The clinic sets how fast a prosthetic knee straightens by throttling oil in its damper. Design the screw that does it. Depths are from the block's face.

- Hole: 7.2 mm recess to 2.6 mm; M7 x 0.5 thread for the next 5 mm; smooth 5 mm bore to 16.3 mm; then a 2.5 mm hole whose sharp edge is the seat.
- Oil enters the 5 mm bore by a 2.2 mm port centred at 14.7 mm. No seal may touch it.
- A 1.5 mm pin, centred at 1.6 mm, crosses the mouth 2.8 mm off the axis, and must stop the screw when fully open.
- Three turns from shut to open.
- Flow area: at least 2 mm² fully open. Screwed home, at least 0.2 mm² must remain, or the knee could not straighten and warm oil would be shut in.
- Seal: O-ring 3.5 x 1.
- Set with a 3 mm key; it must keep its setting.
- 800 a year.

All of it is round but for one notch and the key's socket, so it is turned from 303 stainless, which cuts cleanly and stands up to sweat at the outer end.

Three turns are 1.5 mm. When open, the outer end rests on the pin at 2.35 mm; when shut it lies at 3.85 mm. The body is 9.25 mm long, so even then the O-ring sits at 12 mm, short of the port's edge at 13.6. The ring's grip also keeps the setting.

The needle starts at the seat's 2.5 mm and tapers to 1.4 mm over 2.2 mm. Raised by 1.5 mm, it leaves a ring of 2.5 mm². Behind the taper a blunt 45° cone meets the seat's edge, so the needle can't wedge when it is screwed home.

The leak that must remain is a 90° notch, 0.5 mm deep at the seat, milled across both cones. It leaves 0.22 mm² however hard the screw is turned. A 3 mm hexagon socket takes the key.

The model, in CadQuery:

```python
"""Extension adjuster. z runs inward from its outer end, which lies 3.85 mm under the block's face when shut."""

import math
import cadquery as cq

FINE_GROOVE = (1.5, 1.4)
SCREW_D = 7
SCREW_PITCH = 0.5
SCREW_BORE = 5
ADJUSTER_TURNS, ADJUSTER_THREAD, ADJUSTER_L = (-1, 2), 3, 9.25  # set one turn open
RETAINER_D = 1.5
RETAINER_DEPTH = 1.6
NEEDLE_SEAT = 16.3  # under the face
EXTENSION_NEEDLE = (2.5, 0.25, 2.2)  # seat, slope, length
EXTENSION_NOTCH_DEPTH, EXTENSION_NOTCH_LEAD = 0.5, 0.6  # a 90 degree notch across its cones: screwed home, it still lets the knee extend and warm oil escape


def groove(d, root, z, width):
    """Four corners of a seal groove in a half section that runs upward."""
    return [(d / 2, z - width / 2), (root / 2, z - width / 2), (root / 2, z + width / 2), (d / 2, z + width / 2)]


def socket(flats, depth):
    """A broached hexagon socket with its pilot hole."""
    pilot = cq.Workplane("XY").circle(flats / 2).extrude(depth + 0.5)
    return cq.Workplane("XY").polygon(6, flats / math.cos(math.pi / 6)).extrude(depth).union(pilot) if False else (
        cq.Workplane("XY").polygon(6, flats / math.cos(math.pi / 6)).extrude(depth).union(pilot)
    ) if False else cq.Workplane("XY").polygon(nSides=6, diameter=flats / math.cos(math.pi / 6)).extrude(depth).union(pilot)


SCREW_LAND, SCREW_SEAL = SCREW_BORE - 0.06, 1.1  # the O-ring lies this far from the land's end
ADJUSTER_SHUT = RETAINER_DEPTH + RETAINER_D / 2 + (ADJUSTER_TURNS[1] - ADJUSTER_TURNS[0]) * SCREW_PITCH  # depths of its outer end
ADJUSTER_SOCKET = (3, 2.5)


def screw_end(thread, length):
    """The end of an M7 thread, and the land with its O-ring."""
    return [(SCREW_D / 2, thread - 0.4), (SCREW_D / 2 - 0.4, thread), (SCREW_LAND / 2, thread), *groove(SCREW_LAND, SCREW_BORE - FINE_GROOVE[0], length - SCREW_SEAL, FINE_GROOVE[1]), (SCREW_LAND / 2, length)]


NEEDLE_Z = NEEDLE_SEAT - ADJUSTER_SHUT


def needle(seat, slope, length):
    """A slim cone in the seat, behind which a blunt cone shuts it without wedging."""
    r = seat / 2
    return [(r + 0.4, ADJUSTER_L), (r + 0.4, NEEDLE_Z - 0.4), (r, NEEDLE_Z), (r - slope * length, NEEDLE_Z + length)]


ADJUSTER_BODY = [(SCREW_D / 2 - 0.3, 0), (SCREW_D / 2, 0.3), *screw_end(ADJUSTER_THREAD, ADJUSTER_L)]
EXTENSION_NOTCH_ROOT = [cq.Vector(EXTENSION_NEEDLE[0] / 2 - EXTENSION_NOTCH_DEPTH, 0, NEEDLE_Z + z) for z in (-EXTENSION_NOTCH_LEAD, EXTENSION_NEEDLE[2] + 1)]


def socket_screw(profile, drive):
    return (
        cq.Workplane("XZ")
        .polyline([(0, profile[0][1]), *profile, (0, profile[-1][1])])
        .close()
        .revolve(360, (0, 0, 0), (0, 1, 0))
        .cut(socket(*drive))
    )


def notched_adjuster(profile, start, end):
    """An adjuster with a 90 degree notch, whose bottom runs from start to end."""
    notch = (
        cq.Workplane("XY", origin=start.toTuple())
        .polyline([(0, 0), (1, -1), (1, 1)])
        .close()
        .extrude(end.z - start.z)
    )
    lead = (
        cq.Workplane("XZ", origin=start.toTuple())
        .polyline([(0, 0), (1, 0), (1, 1)])
        .close()
        .revolve(360, (0, 0, 0), (1, 0, 0))
    )
    return socket_screw(profile, ADJUSTER_SOCKET).cut(notch).cut(lead)


result = notched_adjuster(ADJUSTER_BODY + needle(*EXTENSION_NEEDLE), *EXTENSION_NOTCH_ROOT)
```
